A table's holding brake squeezes a disc that turns with the axis, on both sides, between 71 and 78 mm radius. The disc is clamped at its centre between two faces 80 mm across, by twelve M5 screws on a 68 mm circle, in pairs 16° apart that repeat every 60°; a 40 mm spigot passes through it, and so do two 6 mm dowels on a 51 mm circle, opposite each other and each at the middle angle of a pair of screws. Before it slips it carries up to 370 N m, and its rim has to move up to 0.3 mm sideways as the brake closes, then spring back to gaps of 0.1 mm. The space around is 170 mm across and dry, and 450 discs are needed a year.

The rim must give sideways yet have no play in rotation, which rules out a rigid disc on splines. A thin disc clamped at its centre does both: it bends like a diaphragm and is stiff in its own plane.

Spring steel 0.6 mm thick is enough. At the edge of the clamped centre, 40 mm radius, the shear stress is 370,000 / (2π x 40² x 0.6) = 61 MPa. The screw holes lie inside the clamped area, where friction carries the load.

The disc is laser-cut from strip that is already hardened, so no heat treatment can warp it; gaps of 0.1 mm would not forgive that. An outside of 158 mm covers the friction band with 1 mm to spare. Holes for screws and dowels are clearance holes, because the spigot centres the disc. Phosphating gives the dry faces a steady friction and slows rust.

The model, in FreeCAD:

```python
"""Brake disc."""

import math
import FreeCAD as App
import Part
from FreeCAD import Vector

CLEARANCE = {3: 3.4, 4: 4.5, 5: 5.5, 6: 6.6, 8: 9, 10: 11, 12: 13.5, 16: 17.5}


def every(step, first=0):
    return [first + step * k for k in range(round(360 / step))]


def polar(r, angle):
    return r * math.cos(math.radians(angle)), r * math.sin(math.radians(angle))


def bolt_circle(r, z, angles):
    return [Vector(*polar(r, a), z) for a in angles]


DISC_T, DISC_R, DISC_BOLT_R, DISC_BOLTS = 0.6, 79, 34, sorted(every(60, 22) + every(60, 38))
BORE_R = 20
DISC_DOWEL_R, DISC_DOWELS = 25.5, every(180, 90)  # the dowels pass through the disc, each at the middle angle of a pair of screws


def round_face(r, centre=Vector(0, 0, 0)):
    return Part.Face(Part.Wire(Part.makeCircle(r, centre)))


def disc_outline(r):
    """A round of radius r, with the bore and the holes for screws and dowels."""
    holes = [round_face(BORE_R + 0.15)]
    holes += [round_face(CLEARANCE[5] / 2, p) for p in bolt_circle(DISC_BOLT_R, 0, DISC_BOLTS)]
    holes += [round_face(3.15, p) for p in bolt_circle(DISC_DOWEL_R, 0, DISC_DOWELS)]
    return round_face(r).cut(holes)


disc = disc_outline(DISC_R).extrude(Vector(0, 0, DISC_T))

result = disc
Part.show(result)
```
